When our toy's body rears up, a short link swings its tail back. Please design that link.

Datum: the fixed pin A on the chassis, y rearward and z up, with the toy folded.
- Pin A and the tail's pin B are both 2 mm steel. B is at y 9.9, z 10.9. The link turns on both.
- The tail's own 3 mm axle crosses the link's plane at y 5, z 10. Seen from the link, it travels round B at a radius of 5 mm, from that place over the top, until it stands straight above B.
- The bosses at A and the slot in the tail both leave 7.4 mm of width.

A child pulling on the tail can put 200 N through the link, and nothing else gives way first. The link is visible from behind. It runs dry, indoors, and we need 200,000 a year.

The difficulty is the axle, which lies only 3 mm from the straight line between the pins. A strap centred on that line could be barely 3 mm wide. I put the material on the other side instead, so the link becomes a hook that bulges rearward and passes the folded axle with about 0.45 mm to spare.

As the tail swings, the axle travels over the corner beside pin B. That corner has a 2 mm radius, which leaves 0.9 mm; left sharp, it would leave only 0.1.

The link is moulded in acetal, which turns on steel without grease. It is 6.8 mm thick, 0.3 clear on each side. At B, two walls of 1.44 × 6.8 mm carry 200 N at about 10 MPa. The hook's neck beside the folded axle is 5.65 mm wide. Less the grooves in its faces it has a section of 28 mm², whose middle lies 1.8 mm off the line of pull, so it also bends: 200 / 28 + 200 × 1.8 / 36 gives about 17 MPa. Acetal yields at about 60. The bores are 2.12 mm at the middle and widen slightly outward, because the mould parts there. A groove in each face, 2 mm wide and 2.7 mm deep, runs from the heaviest spot, at y 9.7, z 6.9, to y 3.5, z 2.6. It leaves 1.4 mm between the two grooves and walls of 1.4 to 2.7 mm beside them. A small pocket at the heaviest spot alone wouldn't be enough: from there to pin A the link would still be solid, about 5.5 mm wide and 6.8 mm thick, and would sink or hold voids.

The part in CadQuery (millimetres):

```python
"""Tail link. The black hook that shows in the tail's root.

Drawn in its place in the car: x across from the link's middle, y rearward, z up. The brief's pin A is TAIL_ANCHOR, at y 111, z 46; pin B is TAIL_PIN, and TAIL is the tail's axle.
"""

import math
import cadquery as cq

DRAFT, FIT_DRAFT = 1.0, 0.55
TAIL = (116, 56)
TAIL_ANCHOR = (111, 46)
TAIL_CRANK = (5, 10)


def polar(centre, radius, angle):
    return centre[0] + radius * math.cos(math.radians(angle)), centre[1] + radius * math.sin(math.radians(angle))


def bearing(a, b):
    return math.degrees(math.atan2(b[1] - a[1], b[0] - a[0]))


TAIL_PIN = polar(TAIL, *TAIL_CRANK)
BORE_D = 2.12
SLOT_HALF = 3.7
HALF = SLOT_HALF - 0.3

y, z = TAIL_PIN
# the corners, clockwise, each with its round; the hook's end is an arc from the fifth to the sixth
hook = [(y - 2.5, z - 0.4, 0), (y - 2.4, z + 2.4, 2), (y + 2.5, z + 2.4, 0.8), (y + 2.5, z - 5, 1),
        (*polar(TAIL_ANCHOR, 2.6, -55), 0), (*polar(TAIL_ANCHOR, 2.6, 125), 0), (y - 3.6, z - 2.6, 0)]


def section(x, inset):
    """The hook's outline at x, moved inward by inset."""
    outline = cq.Workplane("YZ", origin=(x, 0, 0))
    for k, p in enumerate(hook):
        way_in = 35 if k == 5 else bearing(hook[k - 1], p)
        way_out = -145 if k == 4 else bearing(p, hook[(k + 1) % len(hook)])
        half = ((way_out - way_in + 180) % 360 - 180) / 2
        bend = math.cos(math.radians(half))
        inward = way_in + half - 90
        corner = polar(p, inset / bend, inward)
        if k == 0:
            outline = outline.moveTo(*corner)
        elif k == 5:
            outline = outline.threePointArc(polar(TAIL_ANCHOR, 2.6 - inset, 215), corner)
        elif p[2]:
            radius = p[2] - inset
            reach = radius * math.tan(math.radians(abs(half)))
            outline = outline.lineTo(*polar(corner, -reach, way_in)).threePointArc(
                polar(corner, radius * (1 / bend - 1), inward), polar(corner, reach, way_out))
        else:
            outline = outline.lineTo(*corner)
    return outline.close().val()


def hole(at, d, depth, lead=0.3):
    """A drafted hole from the left face to the middle, with a lead-in at its mouth and diameter d at the middle."""
    mouth = d + 2 * (depth - lead) * math.tan(math.radians(FIT_DRAFT))
    return (
        cq.Workplane("XY", origin=(0, *at))
        .polyline([(0, 0), (0, d / 2), (depth - lead, mouth / 2), (depth, mouth / 2 + lead), (depth, 0)])
        .close()
        .revolve(360, (0, 0, 0), (1, 0, 0))
    )


# in each face, against sinks and voids
a, b = (y - 0.2, z - 4), (TAIL_ANCHOR[0] + 3.5, TAIL_ANCHOR[1] + 2.6)
groove = (
    cq.Workplane(cq.Plane(
        origin=(SLOT_HALF, (a[0] + b[0]) / 2, (a[1] + b[1]) / 2),
        xDir=(0, a[0] - b[0], a[1] - b[1]),
        normal=(-1, 0, 0),
    ))
    .slot2D(math.dist(a, b) + 2, 2)
    .extrude(SLOT_HALF - 0.7, taper=DRAFT)
)

# the left half, then its mirror image
left = cq.Workplane(obj=cq.Solid.makeLoft(
    [section(0, 0), section(HALF, HALF * math.tan(math.radians(0.6)))], True))
for at in (TAIL_PIN, TAIL_ANCHOR):
    left = left.cut(hole(at, BORE_D, HALF))
left = left.cut(groove)

result = left.mirror("YZ", union=True)
```
